Carrier and heat sink for a robot's electronics (5 kg, about 200 W of heat), 100 a year. X is from the nose, Y from the middle.

It lies on two rails with M5 threads at X 125, 345, 565, Y ±202.5, placed to about 0.5. The body leaves Y ±218; a fan begins at X 600.

Units, by centre, with M4 hole spacing:
- (260, ±140): 138 × 66
- (500, −125): 158 × 96
- (410, 135): 108 × 72
- two holes along X: (130, −60) 64; (130, 62) 52; (212, 40) 68; (292, 0) 58; (532, 145) 92; (532, 58) 92; (532, −20) 58

A circuit board, 130 × 110, stands on M3 pillars at (402, 10), 120 × 100 apart, and needs air beneath. Motor cables rise at (135, ±145) through 30 mm grommets. Units are changed from above.

Heat and threads decide this part. Aluminium spreads the heat from the drivers, and 6 mm of it holds over eight turns of M4 thread, so units come off from above without nuts. The two faces together measure about 0.41 m². I leave the plate bare, so that the drivers sit metal to metal. The temperature under full load still has to be measured.

It is one flat laser-cut plate, 505 × 430 mm, with no folds. It ends 10 mm before the fan and 3 mm inside the body on each side. There are 30 tapped M4 holes and four M3.

The six fixing holes are 6.6 mm for M5 screws, which takes up the rails' error. Under the circuit board I cut a window of 96 × 90 mm for air, small enough to leave metal for the pillars. Two 30 mm holes take the cable grommets.

The part in build123d (millimetres):

```python
"""Shelf."""

from build123d import *

LEFT, RIGHT = -1, 1
SIDES = (LEFT, RIGHT)
CLEAR = {3: 3.4, 4: 4.5, 5: 5.5, 6: 6.6, 8: 9, 10: 11, 16: 17}  # clearance holes
SKIN = 1.5
BODY_HALF = 220  # half width
RIVET_NUT_HEAD = 1
TUBE = 30
FRAME_OUT = BODY_HALF - SKIN - RIVET_NUT_HEAD
FRAME_Y = FRAME_OUT - TUBE / 2
SHELF, SHELF_X, SHELF_HALF, SHELF_SCREW_X = 6, (85, 590), 215, (125, 345, 565)
RISER, RISER_HOLE = (135, 145), 30  # where the travel motors' cables come up
UNIT_EAR = 12
TRAVEL_DRIVER = dict(at=(260, 140), size=(150, 90, 36), holes=4, plugs=dict(supply=(48, 0, 20), bus=(16, 0, 12), encoder=(-16, 0, 12), motor=(-46, 0, 20)))
TILLER_DRIVER = dict(at=(500, -125), size=(170, 120, 50), holes=4, plugs=dict(supply=(-50, -20, 24), bus=(-50, 30, 12), motor=(35, 17, 24), encoder=(45, -45, 12), thermal=(45, -15, 12)))
CONVERTER = dict(at=(130, -60), size=(76, 100, 32), holes=2, plugs=dict(plus=(10, 36, 9), minus=(10, 20, 9), output=(0, -28, 14)))
FUSE = dict(at=(130, 62), size=(64, 100, 30), holes=2, plugs=dict(battery=(0, -30, 18), load=(0, 34, 18)))
CONTACTOR = dict(at=(212, 40), size=(80, 56, 48), holes=2, plugs=dict(supply=(-14, 10, 18), load=(14, 10, 18), coil=(14, -16, 10), converter=(-14, -16, 9)))
BUSBAR = dict(at=(292, 0), size=(70, 150, 30), holes=2, plugs=dict(plus=(0, 58, 18), right=(0, 32, 18), minus=(0, 5, 18), tiller=(0, -24, 22), left=(0, -56, 18), converter=(-16, -41, 9)))
COMPUTER = dict(at=(410, 135), size=(120, 96, 38), holes=4, plugs=dict(board=(-30, -25, 12), receiver=(30, 28, 12), modem=(30, 0, 12), inertial=(30, -28, 12)))
RECEIVER = dict(at=(532, 145), size=(104, 76, 30), holes=2, plugs=dict(data=(-22, 0, 12), front=(0, -22, 10), rear=(22, 0, 10)))
MODEM = dict(at=(532, 58), size=(104, 70, 26), holes=2, plugs=dict(data=(-24, 0, 12), radio=(20, -18, 9), cellular=(20, 18, 9)))
INERTIAL = dict(at=(532, -20), size=(70, 44, 22), holes=2, plugs=dict(data=(0, 0, 12)))
SHELF_UNITS = [dict(TRAVEL_DRIVER, at=(TRAVEL_DRIVER["at"][0], side * TRAVEL_DRIVER["at"][1])) for side in SIDES] + [TILLER_DRIVER, CONVERTER, FUSE, CONTACTOR, BUSBAR, COMPUTER, RECEIVER, MODEM, INERTIAL]
BOARD_AT = (402, 10)
BOARD_SIZE = (130, 110)
BOARD_INSET = 5
BOARD_HOLES = [(i * (BOARD_SIZE[0] / 2 - BOARD_INSET), j * (BOARD_SIZE[1] / 2 - BOARD_INSET)) for i in (-1, 1) for j in (-1, 1)]


def unit_holes(unit):
    x, y = (unit["size"][0] - UNIT_EAR) / 2, unit["size"][1] / 2 - UNIT_EAR
    return [(i * x, j * y) for i in (-1, 1) for j in (-1, 1)] if unit["holes"] == 4 else [(-x, 0), (x, 0)]


UNIT_SCREWS = [(unit["at"][0] + x, unit["at"][1] + y) for unit in SHELF_UNITS for x, y in unit_holes(unit)]
SHELF_SCREWS = [(x, side * FRAME_Y) for side in SIDES for x in SHELF_SCREW_X]
STANDOFFS = [(BOARD_AT[0] + x, BOARD_AT[1] + y) for x, y in BOARD_HOLES]

with BuildPart() as shelf:
    with BuildSketch():
        with Locations((sum(SHELF_X) / 2, 0)):
            RectangleRounded(SHELF_X[1] - SHELF_X[0], 2 * SHELF_HALF, 10)
        with Locations(BOARD_AT):
            RectangleRounded(BOARD_SIZE[0] - 34, BOARD_SIZE[1] - 20, 10, mode=Mode.SUBTRACT)  # air under the board
        with Locations(*[(RISER[0], side * RISER[1]) for side in SIDES]):
            Circle(RISER_HOLE / 2, mode=Mode.SUBTRACT)
        with Locations(*SHELF_SCREWS):
            Circle(CLEAR[6] / 2, mode=Mode.SUBTRACT)  # M5, with room for the weldment's tolerance
        with Locations(*UNIT_SCREWS):
            Circle(4 / 2, mode=Mode.SUBTRACT)  # M4
        with Locations(*STANDOFFS):
            Circle(3 / 2, mode=Mode.SUBTRACT)  # M3
    extrude(amount=SHELF)

result = shelf.part
```
